A hand crimper is kept from opening early by a toothed bar that slides into this housing, where a pawl catches it. Take a datum at the housing's mouth, with y along the bar and negative inward. The bar is 2.5 mm thick, fills x = 1.2 to 7.8 and reaches in to y = -48.2. The pawl turns on a 3 mm shaft at (11.4, -28.2) and needs the bar's toothed side open there. Its spring hooks to a shouldered rivet, 2 mm through the front wall and 1.4 mm at the rear, at (12.1, -46.4). Letting go in mid-crimp pulls the bar with 310 N, and the pawl then also presses it sideways with 310 N. A 3 mm pin joins the housing to a lever at (23.8, -39.4); the lever has two more holes, 0.8 mm across and 4.6 mm along either way, and fitters must be able to shift the release in 0.7 mm steps. A grip slot 5.1 mm wide closes over the housing. Volume: 50,000 a year.

Sheet folded into a U round the bar gives two walls for the shaft and a solid back for the sideways push. DC01 of 1 mm, made in a progressive die and blackened, is enough: the shaft loads each wall with 438 / 2 = 219 N, or 73 MPa on 3 × 1 mm.

The outside width is 4.8 mm. That leaves 2.8 mm for the 2.5 mm bar and fits the 5.1 mm grip slot. A lip from the front wall closes the sleeve over the first 23 mm, with 0.2 mm on each side of the bar, then ends so that the pawl can reach the teeth.

Both walls widen into an ear with three 3.2 mm eyes. Their pitch is 5.3 mm along the housing against the lever's 4.6, so moving to the next pair shifts the release by 0.7 mm. The anchor hole is smaller in the rear wall, to clamp the rivet's shoulder there.

The model, in CadQuery:

```python
"""Ratchet housing. Folded round the bar, which the pawl presses into the fold; a lip from the front wall closes the sleeve."""

import cadquery as cq

PIN_X = 20.5
PIVOT_Y = 20.7
PLAY = 0.1
AJAR = 1.5
HANDLE = cq.Location((5.75, -40, 0), (0, 0, 1), 6.25)
HOUSING_PIN_AT = (7.2, -54)
RATCHET_PIN_D = 3
EYE_STEP = (0.8, 5.3)
RATCHET = cq.Location((-7.1, -57.1, 0), (0, 0, 1), 7.75)
HOUSING_T, HOUSING_R, HOUSING_W, HOUSING_L, SLEEVE_W, LIP_L = 1, 0.5, 4.8, 49, 9, 23
PAWL_AT = (11.4, -28.2)
ANCHOR_AT = (12.1, -46.4)
SHAFT_D = 3
ANCHOR_D = 2
ANCHOR_TAIL = 1.4
RIGHT = cq.Location((PIN_X, PIVOT_Y, 0), (0, 0, 1), AJAR) * cq.Location((-PIN_X, -PIVOT_Y, 0))
HOUSING_PIN = RIGHT * HANDLE * cq.Location((*HOUSING_PIN_AT, 0))
HOUSING_EYE = (RATCHET.inverse * HOUSING_PIN).toTuple()[0][:2]


def shape(*corners):
    """A polygon; a corner's third number rounds it."""
    points = [c[:2] for c in corners]
    sketch = cq.Sketch().polygon(points + points[:1])
    for x, y, radius in (c for c in corners if len(c) == 3):
        sketch = sketch.vertices(cq.selectors.NearestToPointSelector((x, y, 0))).fillet(radius).reset()
    return sketch


def three(middle, step):
    return [(middle[0] + k * step[0], middle[1] + k * step[1]) for k in (-1, 0, 1)]


def housing_wall(sleeve, anchor):
    """A flat wall from the end of the fold; the sleeve's edge lies at x = sleeve."""
    eyes, fold = three(HOUSING_EYE, EYE_STEP), HOUSING_R + HOUSING_T
    (x0, y0), _, (x1, y1) = eyes
    return (
        shape((fold, 0), (sleeve, 0), (sleeve, -LIP_L), (SLEEVE_W - 2, -LIP_L), (SLEEVE_W - 2, -LIP_L - 1.5, 0.6), (PAWL_AT[0] + 3.5, -LIP_L - 1.5, 4),
              (x1 + 3.6, y1 + 2.4, 3), (x0 + 2.8, y0 - 2.6, 3), (x0 - 3, -HOUSING_L, 3), (fold, -HOUSING_L))
        .push(eyes).circle((RATCHET_PIN_D + 2 * PLAY) / 2, mode="s").reset()
        .push([PAWL_AT]).circle((SHAFT_D + PLAY) / 2, mode="s").reset()
        .push([ANCHOR_AT]).circle((anchor + PLAY) / 2, mode="s").reset()
    )


h, t, r = HOUSING_W / 2, HOUSING_T, HOUSING_R
fold, lip = r + t, SLEEVE_W - r - t

part = cq.Workplane("XZ").placeSketch(
    shape((fold + 1, h), (0, h, fold), (0, -h, fold), (fold + 1, -h), (fold + 1, t - h), (t, t - h, r), (t, h - t, r), (fold + 1, h - t))
).extrude(HOUSING_L)

for z, sleeve, anchor in ((h - t, lip, ANCHOR_D), (-h, SLEEVE_W - t - 0.2, ANCHOR_TAIL)):
    part = part.union(cq.Workplane("XY", origin=(0, 0, z)).placeSketch(housing_wall(sleeve, anchor)).extrude(t))

part = part.union(
    cq.Workplane("XZ").placeSketch(
        shape((lip - 0.3, h), (SLEEVE_W, h, fold), (SLEEVE_W, -h), (SLEEVE_W - t, -h), (SLEEVE_W - t, h - t, r), (lip - 0.3, h - t))
    ).extrude(LIP_L)
)

result = part
```
